- Carries a robot's forearm on its roll reducer, with the wrist's leads passing through the middle.
- Datum: the reducer's output face, z forward.
- Reducer: recess 34 across and 3 deep; eight M4 threads on a 46 circle; a 4.1 dowel hole on that circle at 22.5°. No pressing force may go through its bearing.
- Support: a ball bearing of 60 bore from z = 8 to 18 and a lip seal for 60 from 18.5 to 26.5, in a housing that ends at z = 27.
- Forearm: a flange 124 across at z = 41, with a 64 recess 4 deep, six 6.6 holes on a 110 circle at 0°, ±20° and 180°, 180 ± 20°, and a 4.1 dowel hole at 90°.
- A cable tube of 19 mm is fixed in it and runs back through the reducer.
- Loads: 50 N m peak torque and 64 N m of bending from weight.
- 20 a year.

One turned piece in C45 keeps both spigots, the journal and both faces true to each other. The journal is 60.01 mm, a light press for the bearing, and the seal runs on the same diameter. The shaft goes in when the reducer, the housing and the ball bearing are already in place, so a press, or the M4 screws used to draw it in, would load the reducer's bearing. The ball bearing's inner ring is therefore warmed by 60 °C first, which opens it by 0.04 mm, and the shaft slides home by hand.

The eight M4 screws go in from the front, and their heads reach a 26.5 mm radius. That sets the 54 mm bore and leaves a 3 mm wall under the bearing. Such a tube has a section modulus of about 7300 mm³, so 64 N m gives 9 MPa, and there is ample room for acceleration. Behind the bore a 9 mm web takes the screws and holds the cable tube in a 19.1 hole.

The reducer's dowel is pressed into a blind hole in this shaft, 6 deep, while it is still loose on the bench, and then slips into the 4.1 hole. The front flange is 12 thick, with six M6 threads and the forearm's dowel. It starts at z = 29, 2 mm clear of the housing.

The model, in build123d:

```python
"""Roll shaft. From the roll reducer's output, z = 0, to the forearm's flange."""

import math
from build123d import *

CLEAR = {3: 3.4, 4: 4.5, 5: 5.5, 6: 6.6, 8: 9, 10: 11, 12: 13.5, 16: 17.5, 20: 22}  # clearance holes, ISO 273
LEAD_IN = 0.5  # chamfer on bores and spigots
ELBOW_FRONT = 100
CASE_L = 55
ROLL_SEAT = ELBOW_FRONT + CASE_L
HOLLOW = dict(od=95, t=8, pcd=84, n=12, body=74, depth=25.5, out=19, out_d=62, out_pcd=46, low=-31.5, hub=34, hub_pcd=27.5, bore=21)
ROLL_D = 60
ROLL_FLANGE_D = 124
ROLL_PCD = 110
ROLL_END = 215
ROLL_SPREAD = 20  # the flange's screws stand in two threes, over and under the forearm, where a driver passes its covers
TUBE_D = 19
JOURNAL = 0.01
PIN_D = 4
PIN_HOLE = 6
UP = (Align.CENTER, Align.CENTER, Align.MIN)


def circle(d, n, start=0):
    return [polar(d / 2, start + 360 * k / n) for k in range(n)]


def polar(r, angle):
    return (r * math.cos(math.radians(angle)), r * math.sin(math.radians(angle)))


def holes(points, d, z0, z1, on=Location()):
    """Takes holes of diameter d out of the part being built, from z0 to z1 of that frame."""
    with Locations(*[on * Pos(x, y, min(z0, z1)) for x, y in points]):
        Cylinder(d / 2, abs(z1 - z0), align=UP, mode=Mode.SUBTRACT)


HOLLOW_PIN = polar(HOLLOW["out_pcd"] / 2, 22.5)
ROLL_SCREWS, ROLL_PIN = [polar(ROLL_PCD / 2, middle + off) for middle in (0, 180) for off in (-ROLL_SPREAD, 0, ROLL_SPREAD)], polar(ROLL_PCD / 2, 90)
ROLL_L = ROLL_END - ROLL_SEAT - HOLLOW["out"]

c, r, flange, hub, bore = LEAD_IN, (ROLL_D + JOURNAL) / 2, ROLL_FLANGE_D / 2, HOLLOW["hub"] / 2 - 0.01, TUBE_D / 2 + 0.05
with BuildPart() as shaft:
    with BuildSketch(Plane.XZ):
        Polygon((bore, -2.5), (hub - c, -2.5), (hub, c - 2.5), (hub, 0), (r - 1, 0), (r, 1), (r, ROLL_L - 12), (flange - c, ROLL_L - 12), (flange, ROLL_L - 12 + c), (flange, ROLL_L),
                (31.98, ROLL_L), (31.98, ROLL_L + 3 - c), (31.98 - c, ROLL_L + 3), (27, ROLL_L + 3), (27, 9), (bore + c, 9), (bore, 9 - c), align=None)
    revolve(axis=Axis.Z)
    holes(circle(HOLLOW["out_pcd"], 8), CLEAR[4], 0, 9)
    holes([HOLLOW_PIN], PIN_D, 0, PIN_HOLE)
    holes(ROLL_SCREWS, 6, ROLL_L - 12, ROLL_L)
    holes([ROLL_PIN], PIN_D, ROLL_L - 12, ROLL_L)

result = shaft.part
```
